This hub joins the flywheel of an exercise cycle to its drive pulley and turns on a fixed axle. Datum: the flywheel's middle plane, right positive.

- Flywheel: 35 mm bore, from -12 to +12 mm. Pulley: 35 mm bore, from +12 to +47.5 mm. Both have keyways for a 6 mm parallel key.
- A lock ring, M35 x 1 and 5 mm thick, sits sunk in the pulley's outer end and clamps pulley and wheel.
- Two 6001 bearings (12 x 28 x 8 mm), with a spacer 16 mm across and 47.5 mm long between their inner rings. Clamping the axle must not preload them.
- The belt pulls 1,900 N at +36.25 mm. Torque: 54 N m.
- A fork leg stands at +50 mm.
- Quantity: 4,000 a year.

The belt's pull decides where the bearings go. I set the right one flush with the hub's end at 47.5 mm, with its centre 7.25 mm from the belt's plane. The left one sits at the other end, from -16 mm.

The right seat is 8 mm deep and the left one 8.2 mm. The left bearing therefore stops on the spacer and stays 0.2 mm clear of its shoulder, and the axle nuts squeeze only inner rings and spacer. Both seats are 27.98 mm, a press on the outer rings. The 17.5 mm bore between them keeps the spacer roughly central while the axle is pushed through.

A 44 mm flange, 4 mm thick, stops the wheel on the left. The last 7 mm on the right are threaded for the lock ring. One keyseat, 32 mm long, lies under both wheel and pulley and stays clear of the bearing seats. It is all lathe work apart from the keyseat, so I use free-cutting steel, zinc plated.

The model, in OpenSCAD:

```openscad
// Hub.

$fn = 96;

HUB_BEARING = [12, 17.1, 28, 8];
HUB_SEAT = HUB_BEARING[2] - 0.02;
BEARING_FLOAT = 0.2;
PULLEY_TOP = 47.5;
BOSS_W = 24;
HUB_D = 35;
HUB_BORE = 17.5;  // the bore pilots the spacer
HUB_RELIEF = [24, 1];
HUB_FLANGE = 44;
HUB_LEFT = -16;
HUB_RIGHT = PULLEY_TOP;
HUB_PLAY = 0.04;
HUB_THREAD = 7;
HUB_LEFT_DEPTH = HUB_BEARING[3] + BEARING_FLOAT;  // the left bearing stops on the spacer, clear of its shoulder
KEY_W = 6;  // DIN 6885
KEY_L = 32;
KEY_Z = 13;
KEY_SEAT = 3.5;
CHAMFER = 0.5;

module hub() {
    left_seat = HUB_LEFT + HUB_LEFT_DEPTH;
    right_seat = HUB_RIGHT - HUB_BEARING[3];

    rotate_extrude()
        polygon([
            // flange
            [HUB_SEAT / 2 + CHAMFER, HUB_LEFT],
            [HUB_FLANGE / 2 - CHAMFER, HUB_LEFT],
            [HUB_FLANGE / 2, HUB_LEFT + CHAMFER],
            [HUB_FLANGE / 2, -BOSS_W / 2],
            // body
            [(HUB_D - HUB_PLAY) / 2, -BOSS_W / 2],
            [(HUB_D - HUB_PLAY) / 2, HUB_RIGHT - HUB_THREAD],
            // M35 x 1 for the lock ring
            [HUB_D / 2, HUB_RIGHT - HUB_THREAD],
            [HUB_D / 2, HUB_RIGHT - CHAMFER],
            [HUB_D / 2 - CHAMFER, HUB_RIGHT],
            // right bearing seat and relief
            [HUB_SEAT / 2 + CHAMFER, HUB_RIGHT],
            [HUB_SEAT / 2, HUB_RIGHT - CHAMFER],
            [HUB_SEAT / 2, right_seat],
            [HUB_RELIEF[0] / 2, right_seat],
            [HUB_RELIEF[0] / 2, right_seat - HUB_RELIEF[1]],
            // bore
            [HUB_BORE / 2, right_seat - HUB_RELIEF[1]],
            [HUB_BORE / 2, left_seat + HUB_RELIEF[1]],
            // left bearing seat and relief
            [HUB_RELIEF[0] / 2, left_seat + HUB_RELIEF[1]],
            [HUB_RELIEF[0] / 2, left_seat],
            [HUB_SEAT / 2, left_seat],
            [HUB_SEAT / 2, HUB_LEFT + CHAMFER]
        ]);
}

module keyway() {
    translate([HUB_D / 2 - KEY_SEAT, 0, KEY_Z])
        rotate([0, 90, 0])
            linear_extrude(KEY_W)
                hull()
                    for (side = [-1, 1])
                        translate([side * (KEY_L - KEY_W) / 2, 0])
                            circle(d = KEY_W);
}

difference() {
    hub();
    keyway();
}
```
